- Shields the main switch at the rear of a mower's chassis from splashes and dirt. The owner presses the switch through it.
- Datum: a pilot hole for a 3.5 mm screw in the chassis's flat underside; y toward the tail, z up.
- Switch: axis at z = 33, pointing rearward, in a wall at y = 36.5. Its flange is 15 mm across, and its button ends at y = 46.2.
- The wall leans about 2° and rounds into the underside.
- A chassis rib stands 15.5 mm to one side of the switch axis; handle ribs begin at y = 56.
- Press: a thumb, about 15 N.
- A roof-like handle shelters it from above.
- 20,000 a year.

The cap has to flex at every press and spend years outdoors, so it is EPDM, cured in a simple two-part mould.

- A strap, 16 mm wide and 2.5 mm thick, runs under the chassis to the one screw. At the rear it turns up into a pocket round the switch.
- A loose stainless strip under the strap, on the same screw, carries the pocket as far as its rear edge at y = 49. The strap alone is too limp for that: about 6 g would hang on 34 mm of free rubber (about 4 MPa), so the pocket would sag by over 10 mm, tip back by over 30° and uncover the switch. The strip is a piece of its own, to be drawn and ordered beside the cap; the model below is the rubber alone. It is 1 mm thick, 16 mm wide and 57 mm long, deburred, with corners rounded to 7.5 mm and a 4 mm hole 8 mm from its front end. Strap and strip take up 3.5 mm under the screw's head, so a 9.5 mm screw reaches 6 mm into the chassis.
- The pocket is 21 mm wide inside, which clears the 15 mm flange, and 26 mm outside, which clears the rib by 2.5 mm.
- Its rear wall is 2.5 mm thick and stands 0.3 mm behind the button, so the thumb's movement goes almost wholly into the switch.
- The top is open. That lets the core out of the mould and leaves the rear wall free to bend. The handle keeps off falling rain, and water that does get in can leave along the gap at the leaning chassis wall.

The part in FreeCAD (millimetres):

```python
"""Switch cap. A rubber strap that is screwed under the chassis and covers the main switch, which is pressed through it. A steel strip, which is a piece of its own, holds it up.
The origin lies on the rear axle, in the middle of the chassis; the datum hole is at x = 77, y = 70, z = -55."""

import FreeCAD as App
import Part
from FreeCAD import Vector

SKIN = 2.5  # thickness of the strap
CLEAR = {2.9: 3.3, 3.5: 4, 4.2: 4.8}
TUB = [(193, 108, 55), (193, -52, 14), (109, -98, 14), (104, -378, 34)]  # the chassis wall in plan, left half: x, y, corner radius; taken at its top, 1.5 behind where it stands at the switch
BAR_FLOOR = -55
SWITCH_X = 77
SWITCH_Z = -22
CAP_SCREW_Y = 70


def oblong(width, length, radius, x, y, z0, z1):
    """A block centred on x, y, with its upright edges rounded."""
    box = Part.makeBox(width, length, z1 - z0, Vector(x - width / 2, y - length / 2, z0))
    return box.makeFillet(radius, [e for e in box.Edges if e.BoundBox.ZLength > 1])


foot, back = BAR_FLOOR - SKIN, TUB[0][1]

strap = oblong(16, back - CAP_SCREW_Y + 12, 7.5, SWITCH_X, (back + CAP_SCREW_Y - 4) / 2, foot, BAR_FLOOR)

hood = Part.makeBox(26, 11.5, SWITCH_Z + 14 - foot, Vector(SWITCH_X - 13, back - 0.5, foot))
hood = hood.makeFillet(5, [e for e in hood.Edges if e.BoundBox.ZLength > 1 and e.CenterOfMass.y > back + 10])

pocket = oblong(21, 17, 2.5, SWITCH_X, back, BAR_FLOOR, SWITCH_Z + 15)
hole = Part.makeCylinder(CLEAR[3.5] / 2, SKIN, Vector(SWITCH_X, CAP_SCREW_Y, foot))

cap = strap.fuse(hood).removeSplitter()
cap = cap.cut(pocket).cut(hole).removeSplitter()

result = cap
Part.show(result)
```
